A track is tensioned by sliding its front axle along the side plate. This part holds that axle on the left side; 12 a year. Datum: the axle's axis and the plate's outer face; x rearward, y up, z outboard.

- Axle: 12 mm tail from z −1 to −13.5, with a 16 mm collar at −1. Its M5 end screw and 15 mm washer go in from inboard and need 7 mm of depth.
- Wheel: turns on the axle from z 0 outward, 52 mm across. Its bolt heads reach in to z −2.2, between radii 17 and 25.
- Plate: z −6 to 0, beginning at x 38. Its slot is 8.4 wide, 47 long, centred x 67.5, y 20. The part slides 5 forward and 10 back, and is clamped from outboard by M5 × 20 screws on 15 × 2 washers.
- Jack screw: pushes forward at y 20, z −15, its tip at x 84.
- Tray above: y 36. An M4 screw hangs through it to y 31.5, at x 84, z −21.5. Lamps inboard: z −25. Ground: y −50, rubble 20 high.

Load at z 37.5: 240 N rearward, 105 N up.

The load sits far outboard of the plate, so the carrier must clamp flat and not twist. I mill it from 6061-T6, as it has features on both faces, and anodise it black.

The body is 15 mm thick and lies against the plate's inner face. A round boss of 15 mm radius passes in front of the plate and meets the axle's collar at −1. A pocket 16 mm across and 7 mm deep sinks the axle's screw and washer.

A tongue 8 × 32 mm runs in the slot. It stands 4 mm high in a 6 mm plate, so the washers clamp the plate and not the tongue. Two M5 threads at x 55 and 75 hold it. The rearward pull, 240 × 43.5 = 10.4 N m, puts about 290 N on the rear screw at full forward travel; the upward load adds about 140 N.

The tail is cut square at x 84 for the jack screw. The lower edge rises 15° rearward from the nose; the sides taper 8° inboard.

The model, in CadQuery:

```python
"""Left axle carrier. Its tongue runs in the side plate's slot, and the jack screw pushes on its tail."""

import math

import cadquery as cq

PLATE_T = 6
BEARING = (12, 28, 8)
SHAFT_D, SEAT_D, BEARING_W = BEARING
LEAD_IN = 0.5
CARRIER_R, CARRIER_FACE, CARRIER_BACK, CARRIER_TAPER, CARRIER_BELLY = 15, -1, -21, 8, 15  # belly: the slope of its lower edge
CARRIER_BROW, CARRIER_TOP, CARRIER_TAIL, CARRIER_CORNER = 35, 32, 84, 10  # brow: the slope of its upper edge
CARRIER_POCKET = (16, 7)  # for the axle's screw
RAIL_Y = 20
RAIL_SCREWS = (55, 75)
TONGUE_W = 8
TONGUE_H = 4
TONGUE_X, TONGUE_L = sum(RAIL_SCREWS) / 2, 32


def carrier_edge(tail, grow=0):
    """The left carrier's edge on the side plate, moved out by grow, from x = tail along its belly, round its nose and back along its top.
    Gives each point with the centre of the arc that leads to it, or None."""
    belly, slope = math.radians(CARRIER_BELLY), math.radians(CARRIER_BROW)
    nose = CARRIER_R + grow
    under = cq.Vector(math.sin(belly), -math.cos(belly))
    over = cq.Vector(-math.sin(slope), math.cos(slope))
    top, corner = CARRIER_TOP - CARRIER_CORNER, CARRIER_CORNER + grow
    knee = cq.Vector((CARRIER_R - CARRIER_CORNER - top * over.y) / over.x, top)
    return [(cq.Vector(tail, (nose - tail * under.x) / under.y), None), (under * nose, None), (over * nose, cq.Vector(0, 0)),
            (knee + over * corner, None), (knee + cq.Vector(0, corner), knee), (cq.Vector(tail, top + corner), None)]


heel, chin, brow, knee, crown, tail = [(point.x, point.y) for point, centre in carrier_edge(CARRIER_TAIL + CARRIER_CORNER)]
carrier = (
    cq.Workplane("XY", origin=(0, 0, PLATE_T))
    .moveTo(*heel)
    .lineTo(*tail)
    .lineTo(*crown)
    .tangentArcPoint(knee, relative=False)
    .lineTo(*brow)
    .tangentArcPoint(chin, relative=False)
    .close()
    .extrude(-CARRIER_BACK - PLATE_T, taper=CARRIER_TAPER)
    .mirror("XY")  # the body lies inboard of the side plate
)
# the tail is square
carrier = carrier.cut(
    cq.Workplane("YZ", origin=(CARRIER_TAIL, 0, 0))
    .rect(4 * CARRIER_TOP, 4 * CARRIER_TOP)
    .extrude(2 * CARRIER_CORNER)
)

inboard = cq.Workplane("XY", origin=(0, 0, -PLATE_T))
boss = inboard.circle(CARRIER_R).extrude(CARRIER_FACE + PLATE_T)
tongue = inboard.center(TONGUE_X, RAIL_Y).slot2D(TONGUE_L, TONGUE_W).extrude(TONGUE_H)

carrier = (
    carrier.union(boss)
    .union(tongue)
    .faces(">Z")
    .workplane(origin=(0, 0, 0))
    .cskHole(SHAFT_D, SHAFT_D + 2 * LEAD_IN, 90)
    .faces("<Z")
    .workplane(origin=(0, 0, 0))
    .circle(CARRIER_POCKET[0] / 2)
    .cutBlind(-CARRIER_POCKET[1])
    .faces(">Z")
    .workplane(origin=(0, 0, 0))
    .pushPoints([(x, RAIL_Y) for x in RAIL_SCREWS])
    .hole(5)
)

result = carrier
```
